- Carries the tool of an air-driven robot grinder at 5,200 rpm. Datum: front face of the front bearing; distances run rearward unless stated.
- Two angular contact bearings, bore 12, with a spacer between them, fill 0 to 22. Their inner rings' faces reach 17 mm diameter.
- An M12 × 1 locknut, 4.5 long, follows at 22.
- The driven gear carrier starts at 27. It has a hexagon socket 9 across and 5.5 deep, and must float slightly.
- In front: an ISO 15488 size 16 collet (8° a side, 16 mm at the mouth) and its M19 × 1 nut. 6 mm shanks may reach 25 mm behind the mouth.
- A fixed cap, bore 20.2, begins 16 ahead of the datum. Behind it the fixed housing, bore 19.6, surrounds the spindle from 5 to 1 ahead. The nut and a holding spanner work ahead of the cap.
- Loads: 100 N sideways at the nut's face, 52 ahead; 200 N endways; 2.8 Nm drive; 20 Nm nut tightening.
- Dust and coolant mist. 400 a year.

Mist rules out plain steel, and the collet seat must resist wear, so I take stainless 420 hardened to about 50 HRC. It is turned from both ends, and the flats and hexagon are milled. After hardening, the journal, shoulder and collet seat are ground in one holding, which keeps the tool true to the bearings.

The nose is 19 mm in diameter and ends 42 mm ahead of the datum. Two 17 mm flats, 9.5 mm long, take the spanner and leave at least 2.7 mm of wall over the bore. The shank room is 10.5 mm wide and 28 mm deep, so the shaft is solid again at the bearings. There the side load bends the grinding relief most: 100 N × 53 mm on 11.6 mm diameter gives 35 MPa.

A 16.5 mm shoulder bears on the inner ring only. The drive hexagon is 8.9 mm across, 0.1 under its socket, so the carrier can centre itself on the gears.

The part in CadQuery (millimetres):

```python
"""Spindle, built about z, which runs rearward from the nose's face; the datum, the front bearing's front face, is at z = 42.

Names that end in _AT are distances behind the nut's face, which is 10 ahead of the nose's.
"""

import math
import cadquery as cq

EDGE = 0.3  # broken edge
THREAD_CHAMFER = 0.6
FINE_PITCH = 1  # all housing, nut and locknut threads
THREAD_RELIEF_W = 2
GRIND_RELIEF_W, GRIND_RELIEF_UNDER = 1, 0.4
JOURNAL_OVER = 0.005  # k5
FINE_GROOVE_DEPTH, FINE_GROOVE_FLOOR = 0.3, 0.1  # a 90 degree vee where spanner flats end
SPINDLE_BEARING = (12, 28, 8)  # 7001, back to back; spacers of equal length give their preload
COLLET_GAUGE_D = 16
COLLET_ANGLE = 8
NOSE_AT = 10
NECK_D = 19
SPINDLE_AF, SPINDLE_FLATS_FROM, SPINDLE_FLATS_TO = 17, 16, 25.5
SHANK_ROOM_D, SHANK_ROOM_DEPTH = 10.5, 28
RING_SHOULDER_D, RING_SHOULDER_L = 16.5, 1  # bears on the inner rings only
DRIVE_AF, DRIVE_D, DRIVE_L, DRIVE_PLAY = 9, 10.2, 5.5, 0.1  # the carrier floats on this hexagon
CAP_AT = 36
CAP_L = 13.5
FRONT_WALL = 2.5
BEARING_SPACER_L = 6
RETAINER_L = 5
FRONT_AT = CAP_AT + CAP_L
BEARING_1_AT = FRONT_AT + FRONT_WALL
BEARING_SPACER_AT = BEARING_1_AT + SPINDLE_BEARING[2]
BEARING_2_AT = BEARING_SPACER_AT + BEARING_SPACER_L
LOCKNUT_AT = BEARING_2_AT + SPINDLE_BEARING[2]
CARRIER_AT = LOCKNUT_AT + RETAINER_L


def tan(degrees):
    return math.tan(math.radians(degrees))


def point_length(d, angle=118):
    """Length of a drill's point."""
    return d / 2 / tan(angle / 2)


def chamfered(corners):
    """The closed contour as (diameter, z), with its chamfers cut."""
    points = []
    for k, (d, z, *size) in enumerate(corners):
        if not size:
            points.append((d, z))
            continue
        for other in (corners[k - 1], corners[(k + 1) % len(corners)]):
            share = size[0] / math.hypot((other[0] - d) / 2, other[1] - z)
            points.append((d + (other[0] - d) * share, z + (other[1] - z) * share))
    return points


def turned(outside, inside):
    """The solid of revolution between two contours, both from front to rear."""
    points = [(d / 2, z) for d, z in chamfered(inside + outside[::-1])]
    return cq.Workplane("XZ").polyline(points).close().revolve(360, (0, 0, 0), (0, 1, 0))


def groove(floor_d, rim_d, z, width):
    """What a turned groove that starts at z takes off."""
    large = rim_d + 0.2
    return turned([(large, z), (large, z + width)], [(floor_d, z), (floor_d, z + width)])


def fine_groove(d, z):
    """What the vee round a diameter at z takes off."""
    floor_d, half = d - 2 * FINE_GROOVE_DEPTH, FINE_GROOVE_FLOOR / 2
    return turned([(floor_d + 2, z - half - 1), (floor_d + 2, z + half + 1)], [(floor_d, z - half), (floor_d, z + half)])


def flats(across, d, z, length):
    """What two spanner flats take off a round."""
    x = (across + d) / 2
    return cq.Workplane("XY", origin=(0, 0, z)).pushPoints([(-x, 0), (x, 0)]).rect(d, d + 2).extrude(length)


SPINDLE_SHOULDER = BEARING_1_AT - NOSE_AT
SPINDLE_THREAD_END = CARRIER_AT - NOSE_AT
SPINDLE_L = SPINDLE_THREAD_END + DRIVE_L
SPINDLE_JOURNAL_D = SPINDLE_BEARING[0] + JOURNAL_OVER
LOCK_THREAD_D, LOCK_THREAD_FROM = SPINDLE_BEARING[0], LOCKNUT_AT - NOSE_AT
SEAT_L = (COLLET_GAUGE_D - SHANK_ROOM_D) / 2 / tan(COLLET_ANGLE)
SPINDLE_OUTSIDE = [
    (NECK_D, 0, THREAD_CHAMFER), (NECK_D, SPINDLE_SHOULDER - RING_SHOULDER_L, EDGE),
    (RING_SHOULDER_D, SPINDLE_SHOULDER - RING_SHOULDER_L), (RING_SHOULDER_D, SPINDLE_SHOULDER),
    (SPINDLE_JOURNAL_D, SPINDLE_SHOULDER), (SPINDLE_JOURNAL_D, LOCK_THREAD_FROM - THREAD_RELIEF_W),
    (LOCK_THREAD_D, LOCK_THREAD_FROM), (LOCK_THREAD_D, SPINDLE_THREAD_END, THREAD_CHAMFER),
    (DRIVE_D, SPINDLE_THREAD_END), (DRIVE_D, SPINDLE_L, THREAD_CHAMFER)]
SPINDLE_SEAT = [(COLLET_GAUGE_D, 0), (SHANK_ROOM_D, SEAT_L)]
SPINDLE_GRIND_RELIEF = (LOCK_THREAD_D - GRIND_RELIEF_UNDER, SPINDLE_JOURNAL_D, SPINDLE_SHOULDER, GRIND_RELIEF_W)
SPINDLE_THREAD_RELIEF = (LOCK_THREAD_D - 1.5 * FINE_PITCH, SPINDLE_JOURNAL_D, LOCK_THREAD_FROM - THREAD_RELIEF_W, THREAD_RELIEF_W)

room = [(SHANK_ROOM_D, SHANK_ROOM_DEPTH), (0, SHANK_ROOM_DEPTH + point_length(SHANK_ROOM_D)), (0, SPINDLE_L)]
spindle = turned(SPINDLE_OUTSIDE, SPINDLE_SEAT + room)
for sizes in (SPINDLE_GRIND_RELIEF, SPINDLE_THREAD_RELIEF):
    spindle = spindle.cut(groove(*sizes))
for z in (SPINDLE_FLATS_FROM, SPINDLE_FLATS_TO):
    spindle = spindle.cut(fine_groove(NECK_D, z))
spindle = spindle.cut(flats(SPINDLE_AF, NECK_D, SPINDLE_FLATS_FROM, SPINDLE_FLATS_TO - SPINDLE_FLATS_FROM))
around_drive = (
    cq.Workplane("XY", origin=(0, 0, SPINDLE_THREAD_END))
    .circle(NECK_D / 2)
    .polygon(6, (DRIVE_AF - DRIVE_PLAY) / math.cos(math.pi / 6))
    .extrude(DRIVE_L)
)
spindle = spindle.cut(around_drive)

result = spindle
```
